- Keeps apart the two coils that share a stator slot, and closes the slot's mouth. Drive voltage 400 V; windings near 120 °C.
- It goes in endwise after winding, before varnishing.
- The slot lies midway between two teeth 30° apart. Measured from the motor's axis along each tooth, paper liners leave it free from 39.25 to 52.75 mm.
- The mouth is 3 wide. Liner lips come to 8.8 from each tooth's middle.
- Close under the shoes, the wire reaches 7.9 from each tooth's middle; beyond 40.3 mm from the axis it reaches further.
- Between the coils a lane about 3 wide stays open.
- The iron is 150 long, and end turns rise up to 10.8 beyond it.
- 60,000 a year.

Two jobs in one slot suggest a T: a web between the coils and a foot across the mouth. The section is the same all along, so it is an extruded profile of glass-filled PBT, sawn to length.

The web is 1 thick, which leaves about 1 on each side in the 3 mm lane, so it slides in without scraping enamel. It ends at 52.45, 0.3 short of the liners on the yoke, a gap far too narrow for a wire.

The foot is 0.7 thick and slightly bent, so that each half lies flat on its liner's lip. It ends 8.1 from each tooth's middle: 0.7 over the lip, and 0.2 short of the wire beside it. At 4.7 to 5 across, it can't come out through the 3 mm mouth.

A length of 172 puts 11 beyond the iron at each end, just past the highest end turns. The section's corners are rounded by 0.25.

An extruded profile can vary by 0.1 to 0.2, so the section needs more room than that to slide in reliably. A web down to 52.75 would leave less than 0.1 of play from lips to yoke, and could jam; ending at 52.45, it leaves over 0.3. A foot 1 thick would clear the wire below it by less than 0.1, and could rub the enamel; at 0.7 thick, and lying on the lips, it clears the wire by over 0.3.

CAD program (OpenSCAD, mm):

```openscad
// Phase separator.

$fn = 96;

STACK_L = 150;
TEETH = 12;
SHOE_X = 39;
YOKE_X = 53;
HALF_PITCH = 180 / TEETH;
LINER_T = 0.25;
SEPARATOR_T = 1;
SEPARATOR_L = STACK_L + 22;
SEPARATOR_Y = 8.1;  // its foot reaches under both shoes to this far from each tooth's middle
FOOT_T = 0.7;
WEB_PLAY = 0.3;  // room for an extruded profile, which varies by 0.1 to 0.2
CORNER_R = 0.25;

// How far from the tooth's middle a point at x lies if it keeps gap from the middle of the slot.
function slot_y(x, gap) = x * tan(HALF_PITCH) - gap / cos(HALF_PITCH);

// A point in the tooth's frame, turned so that the middle of the slot lies along x.
function to_slot(p) = [
    p[0] * cos(HALF_PITCH) + p[1] * sin(HALF_PITCH),
    p[1] * cos(HALF_PITCH) - p[0] * sin(HALF_PITCH)
];

// Rounds outer and inner corners alike.
module round_corners(r) {
    offset(r = r) offset(r = -2 * r) offset(delta = r) children();
}

// A web in the middle of the slot, along x, with a foot that lies on the liners' lips and closes the mouth.
module separator_section() {
    under = SHOE_X + LINER_T;
    half = SEPARATOR_T / 2;
    over = under + FOOT_T;
    bottom = YOKE_X - LINER_T - WEB_PLAY;
    corners = [
        [under, slot_y(under, 0)],
        [under, SEPARATOR_Y],
        [over, SEPARATOR_Y],
        [over, slot_y(over, half)],
        [bottom, slot_y(bottom, half)]
    ];
    side = [for (corner = corners) to_slot(corner)];
    other_side = [for (i = [len(side) - 1 : -1 : 1]) [side[i][0], -side[i][1]]];

    round_corners(CORNER_R) polygon(concat(side, other_side));
}

linear_extrude(height = SEPARATOR_L, center = true) separator_section();
```
